Each robot has four belt idlers, two beside each of its moving aluminium frames, so we need 1600 of these holders a year. A holder carries one idler's pin and lets the belt be tensioned.

Take the pin's axis as datum, with y along the belt toward the frame's end. The pin has a 16.03 mm pressed spigot, tapered over the last 1.5 mm before the holder's outer face, and a head of 20 mm, 2 mm thick, which must not stand out toward the frame. The belt's middle runs 12.5 mm outside the holder's outer face and pulls toward −y with up to 1.04 kN.

The frame is flat and has two M5 threads, 16 mm apart, the nearer about 37 mm from the pin on the −y side. At one end of the frame an M4 screw along y draws the holder outward, 5 mm above the frame; at the other end only the M5 screws hold it. Tensioning takes 4 mm.

The hard part is the short press fit. The belt pulls 12.5 mm outside the face, and the spigot bears on only 6.5 mm of the 8 mm long seat: 1040 N x 17.3 mm of moment gives about 170 MPa at its edges. C45 holds that; in aluminium the fit could work loose. The holder is milled from a sawn block and blackened.

It is 10 mm thick, 30 wide and 92 long. A 21 mm counterbore, 2 mm deep, takes the pin's head, and the frame shuts it in so that the pin can't back out.

Two slots, 5.5 x 9.5 mm at 38 and 54 mm from the pin, give the 4 mm of travel. Where no jack screw is fitted, their ends bear on the M5 screws. The M4 thread enters the end face at half the thickness, 28 mm from the pin, and stops short of the pin's bore.

The model, in CadQuery:

```python
"""Idler carrier."""

import cadquery as cq

PITCH = {3: 0.5, 4: 0.7, 5: 0.8, 6: 1, 8: 1.25, 10: 1.5, 12: 1.75}
CLEAR = {3: 3.4, 4: 4.5, 5: 5.5, 6: 6.6, 8: 9, 10: 11, 12: 13.5}

BEARING_BORE = 15
PIN_SEAT = BEARING_BORE + 1
PIN_HEAD = BEARING_BORE + 5
PIN_HEAD_H = 2
CARRIER_W, CARRIER_T, CARRIER_ENDS, CARRIER_SLOTS, CARRIER_TRAVEL = 30, 10, (-64, 28), (-54, -38), 4  # along the belt, from the pin
SCREW_D, SCREW_LENGTH = 4, 9


def make_idler_carrier():
    """It holds a doubling idler's pin, whose head is shut in behind it, and slides on the middle frame as the belt is tensioned"""
    low, high = CARRIER_ENDS
    pitch = PITCH[SCREW_D]
    thread = round(SCREW_LENGTH + 2 * pitch + 0.5)
    return (
        cq.Workplane("XY")
        .center(0, (low + high) / 2)
        .rect(CARRIER_W, high - low)
        .extrude(CARRIER_T)
        .edges("|Z")
        .fillet(3)
        .faces("<Z")
        .workplane(origin=(0, 0, 0))
        .cboreHole(PIN_SEAT - 0.01, PIN_HEAD + 1, PIN_HEAD_H)
        .faces(">Z")
        .workplane(origin=(0, 0, CARRIER_T))
        .pushPoints([(0, y) for y in CARRIER_SLOTS])
        .slot2D(CLEAR[5] + CARRIER_TRAVEL, CLEAR[5], 90)
        .cutThruAll()
        # Blind threads with the core drilled deeper
        .faces(">Y")
        .workplane(origin=(0, high, CARRIER_T / 2))
        .cboreHole(SCREW_D - pitch, SCREW_D, thread, thread + round(3 * pitch))
    )


result = make_idler_carrier()
```
